- Guides one jaw of a small gripper; each jaw has two such rods, so 4,000 are needed a year.
- Distances from the outer front face of the body, with the jaw closed.
- It slides in two oil-filled sintered bushes, 5 mm bore, at 0 to 12 and 58 to 70.
- The jaw has a 5 mm hole, 11 long, from 23 to 34. An M3 thread in the jaw crosses the rod at 27.
- The jaw opens 10 mm toward the front. The rod must stay in both bushes throughout.
- Finger forces bend it with up to 1.7 N m.
- It is slid in from the front, through bushes and jaw.
- Five million cycles without regreasing.

Millions of strokes in sintered bushes ask for a hard, smooth surface. 100Cr6 hardens right through and is then ground centreless to 4.96 mm, 0.04 under the bores. Centreless grinding wants a rod without shoulders, so the only step is a neck.

The neck is 4.4 mm across and 3.15 wide, centred at 27 mm, where the jaw's M3 screw presses in. It fixes the rod lengthwise, and any burr from the screw stays below the running surface. It is also the weakest section: 1,700 / 8.4 = 203 MPa, little for hardened bearing steel.

The rod is 73 mm long, from 0.8 to 73.8. With the jaw open its tail has moved to 63.8, which leaves 5.8 mm in the rear bush. A 0.5 mm chamfer on the front end and 0.2 on the tail finish it; both are turned, with the neck, before hardening.

CAD program (build123d, mm):

```python
"""Guide rod, standing on its front end: z = 0 lies 0.8 mm behind the body's front face, and z runs to the rear.

CLAMP_Y alone counts from the middle of the body, which is 70 mm long.
"""

from build123d import *

STANDING = (Align.CENTER, Align.CENTER, Align.MIN)
PLAY = 0.04
LENGTH = 70
END = LENGTH / 2
GUIDE_D, GUIDE_SUNK, GUIDE_NOSE, GUIDE_TAIL = 5, 0.8, 0.5, 0.2
GUIDE_LENGTH = 73
NECK_D, NECK_WIDTH, CLAMP_Y = 4.4, 3.15, -8  # seat of the rod's set screw
NECK_AT = END - GUIDE_SUNK + CLAMP_Y - NECK_WIDTH / 2
BORE_D = 16


def half_section(*corners):
    """A section to revolve about z, from its (radius, z) corners."""
    with BuildSketch(Plane.XZ) as section:
        Polygon(*corners, align=None)
    return section.sketch


def groove(root_d, start, width):
    """Cuts a square groove round a turned piece."""
    revolve(half_section((root_d / 2, start), (BORE_D, start), (BORE_D, start + width), (root_d / 2, start + width)),
            Axis.Z, mode=Mode.SUBTRACT)


def rim(piece, end):
    """The outer edge of a piece's lowest (0) or highest (-1) face."""
    return piece.faces().sort_by(Axis.Z)[end].outer_wire().edges()


with BuildPart() as rod:
    Cylinder((GUIDE_D - PLAY) / 2, GUIDE_LENGTH, align=STANDING)
    chamfer(rim(rod, 0), GUIDE_NOSE)
    chamfer(rim(rod, -1), GUIDE_TAIL)
    groove(NECK_D, NECK_AT, NECK_WIDTH)

result = rod.part
```
